Grown culture leaves the vessel through this part. Heights are from the top of the lid.

1. It slides in a fitting with a 12.2 mm bore. A PTFE cone made for 12 mm clamps and seals it anywhere along its length.
2. A hose flange is joined to its upper end, 29 mm above the lid; the flange's neck is 12 mm outside and 10 mm inside. The user can push the assembly 6.5 mm further down, which takes the weld 3.5 mm into the fitting.
3. The lower end must reach at least 415 mm below the lid, to draw the culture down to 1.6 L. The glass floor lies 461 mm below the lid there, and the inlet must stay well clear of it.
4. A welded hoop passes 90 mm from the vessel's axis; this part's own axis is at 80 mm.
5. Culture, steam at 121 °C, detergent. 300 a year.

Since the cone may grip it at any height, the part stays a plain tube. Stock 316L tube of 12 x 1 mm is sawn to length. Once the flange is welded on, the weld is dressed flush inside and out, since it has to enter the fitting, and the whole is electropolished.

Outside, 12 mm is what the cone and the bore take; it also leaves 4 mm to the hoop. Inside, 10 mm carries on the flange's bore without a step where culture could lodge. The 1 mm wall gives the butt weld equal edges on both sides.

The length is 450 mm. From the flange at 29 mm above the lid, the lower end hangs 421 mm below it, 6 mm past what is asked. Pushed fully down it reaches 427.5 mm and still has about 33 mm to the glass. The end is cut square. Left sharp, its outer edge would shave the PTFE cone, which is 0.06 mm tighter than the tube and through which the tube is pushed from above. A 0.4 mm chamfer outside brings the lower end down to 11.2 mm, so that it enters the cone freely. The bore is deburred there.

The model, in build123d:

```python
"""Harvest tube. Its lower end is at z = 0, which hangs 421 mm below the top of the lid."""

from build123d import *

HARVEST_D = 12
HARVEST_WALL = 1
HARVEST_LENGTH = 450
HARVEST_LEAD_IN = 0.4  # the lower end goes first through the PTFE cone


def turned(*points, mode=Mode.ADD):
    """Revolves an outline of (diameter, z) points about the z axis."""
    corners = [(d / 2, 0, z) for d, z in dict.fromkeys(points)]
    revolve(Face(Wire.make_polygon(corners)), Axis.Z, mode=mode)


def step(d, z0, z1, low=0, high=0):
    """A diameter from z0 to z1, with chamfers at its low and high end."""
    turned((0, z0), (d - 2 * low, z0), (d, z0 + low), (d, z1 - high), (d - 2 * high, z1), (0, z1))


def bore(d, z0, z1, low=0, high=0):
    """A bore from z0 to z1, with chamfers at its mouths."""
    turned((0, z0), (d + 2 * low, z0), (d, z0 + low), (d, z1 - high), (d + 2 * high, z1), (0, z1), mode=Mode.SUBTRACT)


d = HARVEST_D
inside = HARVEST_D - 2 * HARVEST_WALL
length = HARVEST_LENGTH

with BuildPart() as ring:
    step(d, 0, length, low=HARVEST_LEAD_IN)
    bore(inside, 0, length)

result = ring.part
```
